Between a gripper's guide cover and its planetary gears, this part carries the pinion shaft's lower bearing, 8 x 16 x 5 mm, and keeps the gears centred under it. From shaft axis and cover underside, the bearing's top is at +5.8 mm, sliders pass at +6 mm, and the cover has a 37 mm bore 2.2 mm deep, a 22 mm one above it, M3 threads at (±30.5, ±4), and two screw heads 5.5 mm across hanging 3 mm down at (17, -16) and (-17, 16). Below, a carrier 38 mm across turns at -4.9 to -1.4 mm with a 10.4 mm hub up to the bearing, planets sweep 49.2 mm across with teeth up to -5.3 mm, and a ring gear starts at -5 mm, aligned by 3 mm dowels at (±27.5, 9.5) that also reach 3 mm up into holes in the cover; the housing leaves two crossed rooms, 78 x 30 and 60 x 56 mm; 500 a year.

Everything here serves one axis, so I cut the pilot, bearing seat and dowel holes in one set-up from 6061 plate.

The body is a 5 mm disc, 55 mm across, with ears 70 mm over all for the screws and dowels. A 36.95 mm pilot centres it in the cover. Inside that, a 21 mm boss lifts the bearing and ends at 5.8 mm, 0.2 mm short of the sliders' path. The bearing is pressed in against a shoulder, and the 14 mm hole below it passes the carrier's hub.

The carrier turns in a pocket 38.8 mm across and 3.9 mm deep. A second one, 52 mm across and 0.5 mm deep, keeps the planets' teeth off the metal. The two screw heads sink into 3.3 mm recesses just outside the carrier's pocket, with 1.2 mm left beneath them. The dowels are pressed in here, so the ring gear can be guided on before its teeth meet.

The part in build123d (millimetres):

```python
"""Gear case. Carries the pinion's lower bearing, and the two dowels that centre and clock ring gear and motor plate.

z = 0 is the case's underside; the cover's underside lies at z = 5.
"""

import math
from build123d import *

CLEAR = {2: 2.4, 2.5: 3, 3: 3.4, 6: 6.6}
LEAD_IN = 0.3
PILOT_PLAY = 0.05
DOWEL_GRIP = 0.02
SEAT_GRIP = 0.01
STOP_X = 17
STOP_Y = -16
PILOT_D = 37
PILOT_H = 2
GEARBOX_D = 55
CASE_T = 5
EAR_L, EAR_W, EAR_R, EAR_ROOT_R = 70, 26, 4, 5.5
EAR_SCREW_X = 30.5
EAR_SCREW_Y = 4
CASE_DOWEL_X = 27.5
CASE_DOWEL_Y = 9.5
CASE_DOWEL_D = 3
CASE_BOSS_D, CASE_BOSS_H, CASE_HOLE_D = 21, 5.8, 14
STOP_RECESS_D, STOP_RECESS, PLANET_ROOM_D, PLANET_ROOM_H = 6.2, 3.3, 52, 0.5
CARRIER_D = 38
CARRIER_ROOM_D, CARRIER_ROOM_H = CARRIER_D + 0.8, 3.9
LOWER_BEARING = (8, 16, 5, 10.6)  # 688
ON = (Align.CENTER, Align.CENTER, Align.MIN)
UNDER = (Align.CENTER, Align.CENTER, Align.MAX)
FLIP = Rot(180, 0, 0)


def four(x, y):
    """The corners of a pattern that is centred on the axis."""
    return [(x, y), (-x, y), (-x, -y), (x, -y)]


EAR_SCREWS = four(EAR_SCREW_X, EAR_SCREW_Y)
CASE_DOWELS = [(CASE_DOWEL_X, CASE_DOWEL_Y), (-CASE_DOWEL_X, CASE_DOWEL_Y)]  # both on one side, so that the drive fits one way only
STOP_SCREWS = [(STOP_X, STOP_Y), (-STOP_X, -STOP_Y)]


def from_above(points, z):
    return [Pos(x, y, z) for x, y in points]


def drilled(d, depth):
    """A hole down from each current location."""
    Cylinder(d / 2, depth, align=UNDER, mode=Mode.SUBTRACT)


def sunk(d, mouth):
    """A 90 degree countersink on a hole of diameter d."""
    Cone(d / 2, mouth / 2, (mouth - d) / 2, align=UNDER, mode=Mode.SUBTRACT)


def bored(d, depth, lead_in=LEAD_IN):
    """A seat with a lead-in."""
    drilled(d, depth)
    sunk(d, d + 2 * lead_in)


def rim(part, d, z):
    """The circular edge of that diameter at that height."""
    return [e for e in part.edges().filter_by(GeomType.CIRCLE) if abs(e.radius - d / 2) < 1e-4 and abs(e.arc_center.Z - z) < 1e-4]


def case_sketch():
    """The outline of gear case, ring gear and motor plate: a disc with two ears."""
    with BuildSketch() as flange:
        Circle(GEARBOX_D / 2)
        RectangleRounded(EAR_L, EAR_W, EAR_R)
        fillet([v for v in flange.vertices() if abs(math.hypot(v.X, v.Y) - GEARBOX_D / 2) < 1e-4], EAR_ROOT_R)
    return flange.sketch


flange = case_sketch()
with BuildPart() as case:
    extrude(flange, amount=CASE_T)
    with Locations((0, 0, CASE_T)):
        Cylinder((PILOT_D - PILOT_PLAY) / 2, PILOT_H, align=ON)
        Cylinder(CASE_BOSS_D / 2, CASE_BOSS_H, align=ON)
    chamfer(rim(case, PILOT_D - PILOT_PLAY, CASE_T + PILOT_H) + rim(case, CASE_BOSS_D, CASE_T + CASE_BOSS_H), LEAD_IN)
    with Locations((0, 0, CASE_T + CASE_BOSS_H)):
        bored(LOWER_BEARING[1] - SEAT_GRIP, LOWER_BEARING[2])
        Hole(CASE_HOLE_D / 2)
    # The planets' teeth pass 0.8 under the case, even when their hubs lie on the carrier
    with Locations(FLIP):
        drilled(CARRIER_ROOM_D, CARRIER_ROOM_H)
        drilled(PLANET_ROOM_D, PLANET_ROOM_H)
    with Locations(from_above(STOP_SCREWS, CASE_T)):
        drilled(STOP_RECESS_D, STOP_RECESS)
    with Locations(from_above(CASE_DOWELS, CASE_T)):
        bored(CASE_DOWEL_D - DOWEL_GRIP, CASE_T)
    with Locations(from_above(EAR_SCREWS, CASE_T)):
        drilled(CLEAR[3], CASE_T)

result = case.part
```
